A servo motor drives a robot's gear train through this pinion, which runs in gear oil with 12 N m at peak; 2,000 are needed a year, and the shop has no gear grinder. The mating gear needs 10 teeth of normal module 1.25, a 20 degree left-hand helix and shift +0.5; it is 18 mm wide, with its middle 10.5 mm in front of the shaft's end face. The shaft offers a socket behind that face, 11 mm across for 31 mm and then 10 mm down to 43, with a 1.2 mm chamfer at its mouth; outside, the steel shaft is 20 mm across for 27 mm and then 28. A bearing sits on the shaft from 13 to 27 mm behind the face and must keep its fit, and the finished pinion must pass through that bearing's 20 mm bore.

The root is 11.4 mm across, so an 11 mm shank lets the hob run out past the teeth. The piece is 16MnCr5, turned, hobbed and case hardened. Shank and fillet are ground; the flanks stay as hobbed.

The shank is tight over the first 10 mm and again on its 10 mm tail, and between them it is a loose pilot, so it doesn't swell the bearing's seat. At 0.02 mm of interference the two lands hold about 59 N m.

It bends most where it meets the teeth, at about 180 MPa nominal, so that corner has a ground 1 mm fillet, which the socket's chamfer clears. Teeth 21 mm long cover the gear. The tips are cut back to 16.8 mm across, which leaves them a 0.58 mm land with a soft core under the case.

CAD program (CadQuery, mm):

```python
"""Pinion. A helical pinion on a stepped shank with two tight lands; its teeth stand on z = 0, and their gaps run out through the fillet."""

import math
import cadquery as cq

LEAD_IN = 0.5
TEETH, MODULE, HELIX, SHIFT, PRESSURE_ANGLE = 10, 1.25, -20, 0.5, 20
TIP_CUT = 0.1  # of the module: leaves a tip land of 0.58, with a soft core under the case
PINION_L, PINION_CHAMFER, CENTRE_D = 21, 1, 4.2
SHANK_D, SHANK_L, SHANK_GRIP_L = 11, 42, 10  # tight ahead of the bearing's seat and behind it; under it the shank is a pilot
SHANK_R = 1
TAIL_D, TAIL_L = 10, 13  # the shank's thinner end passes the first fit, and is tight under the shaft's collar
SHANK_PRESS = 0.04
PILOT_PLAY = 0.01
PITCH_D = TEETH * MODULE / math.cos(math.radians(HELIX))
TIP_D = PITCH_D + 2 * MODULE * (1 + SHIFT - TIP_CUT)
ROOT_D = PITCH_D - 2 * MODULE * (1.25 - SHIFT)


def polar(r, angle):
    return r * math.cos(math.radians(angle)), r * math.sin(math.radians(angle))


def pinion_teeth():
    """The pinion's transverse section: involute flanks, and a fillet down to the root."""
    alpha = math.atan(math.tan(math.radians(PRESSURE_ANGLE)) / math.cos(math.radians(HELIX)))
    base, involute = PITCH_D / 2 * math.cos(alpha), lambda a: math.tan(a) - a
    at_base = (math.pi / 2 + 2 * SHIFT * math.tan(math.radians(PRESSURE_ANGLE))) / TEETH + involute(alpha)
    radii = [base + 0.05 + (TIP_D / 2 + 0.1 - base - 0.05) * (k / 5) ** 1.5 for k in range(6)]
    flank = [(r, math.degrees(at_base - involute(math.acos(base / r)))) for r in radii]
    pitch = 360 / TEETH
    teeth = cq.Workplane("XY", origin=(0, 0, -SHANK_R)).moveTo(*polar(flank[0][0], -flank[0][1]))
    for k in range(TEETH):
        rising = [polar(r, k * pitch - a) for r, a in flank]
        falling = [polar(r, k * pitch + a) for r, a in flank[::-1]]
        teeth = (
            teeth.spline(rising[1:], includeCurrent=True)
            .lineTo(*falling[0])
            .spline(falling[1:], includeCurrent=True)
            .threePointArc(polar(ROOT_D / 2, (k + 0.5) * pitch), polar(flank[0][0], (k + 1) * pitch - flank[0][1]))
        )
    return teeth.close()


hobbed = PINION_L + SHANK_R
twist = math.degrees(hobbed * math.tan(math.radians(HELIX)) / (PITCH_D / 2))
shank, pilot, tail, step = SHANK_D + SHANK_PRESS, SHANK_D - PILOT_PLAY, TAIL_D + SHANK_PRESS, TAIL_L - SHANK_L
centre_l = CENTRE_D / 2 / math.tan(math.radians(30))

turning = (
    cq.Workplane("XZ")
    .moveTo(shank / 2, -SHANK_GRIP_L)
    .lineTo(shank / 2, -SHANK_R)
    .tangentArcPoint((SHANK_R, SHANK_R))
    .lineTo(TIP_D / 2, 0)
    .lineTo(TIP_D / 2, PINION_L - PINION_CHAMFER)
    .lineTo(TIP_D / 2 - PINION_CHAMFER - 0.5, PINION_L + 0.5)
    .lineTo(TIP_D / 2 + 1, PINION_L + 0.5)
    .lineTo(TIP_D / 2 + 1, -SHANK_GRIP_L)
    .close()
    .revolve(360, (0, 0), (0, 1))
)
stepped_shank = (
    cq.Workplane("XZ")
    .polyline([
        (0, -SHANK_R), (shank / 2, -SHANK_R), (shank / 2, -SHANK_GRIP_L), (pilot / 2, -SHANK_GRIP_L - LEAD_IN),
        (pilot / 2, step), (tail / 2, step - LEAD_IN), (tail / 2, 1.5 - SHANK_L), (tail / 2 - 0.5, -SHANK_L), (0, -SHANK_L),
    ])
    .close()
    .revolve(360, (0, 0), (0, 1))
)
pinion = pinion_teeth().twistExtrude(hobbed, twist).cut(turning).union(stepped_shank)
for z, out in ((PINION_L, 1), (-SHANK_L, -1)):  # 60 degree centre holes
    centre = cq.Solid.makeCone(0, CENTRE_D / 2, centre_l, cq.Vector(0, 0, z - out * centre_l), cq.Vector(0, 0, out))
    pinion = pinion.cut(cq.Workplane(obj=centre))

result = pinion
```
